- Keeps a magnetic pole piece away from the bearing steel at either end of a shaft seal. The same piece serves at both ends, so 400 a year are needed.
- It lies in a 26 mm bore, square to the axis, with the pole piece's flat end on one side.
- Other side, lower place: the outer ring of a 6000 bearing, whose inner ring, 15.1 mm across, turns with the shaft.
- Other side, upper place: a housing step from 26 down to 22 mm, its edge chamfered to 22.6. Half a millimetre above the step floats the outer ring of a 22 mm bearing, which must not drop through.
- A 13.86 mm shaft turns inside.
- At least 1.5 mm between pole piece and bearing.
- Clamped with 2 kN.
- Vacuum at the upper place, air at the lower; up to 80 °C.

Magnetic steel here would carry the seal's flux into the bearings, so the ring is 304. At 2 mm thick it is a wide gap for the field compared with the seal's own few hundredths.

The outside is 25.9 mm, an easy slide in the 26 mm bore. The 20 mm bore does two jobs: it stays well clear of the lower bearing's turning inner ring, and it still leaves a ledge under the 22 mm floating bearing. The contact on the housing's step is about 126 mm², so 2 kN gives 16 MPa.

Turning from tube saves drilling out the middle. Any wedge in the ring would tilt the pole piece or the bearing, so after parting off both faces are lapped parallel. A plain ring with two equal faces can't be fitted the wrong way round.

The model, in FreeCAD:

```python
"""Spacer."""

import FreeCAD as App
import Part
from FreeCAD import Vector

SPACER_D, SPACER_BORE, SPACER_T = 25.9, 20, 2
bore = SPACER_BORE
d = SPACER_D
length = SPACER_T

ring = Part.makeCylinder(d / 2, length)
ring = ring.cut(Part.makeCylinder(bore / 2, length + 2, Vector(0, 0, -1)))

result = ring
Part.show(result)
```
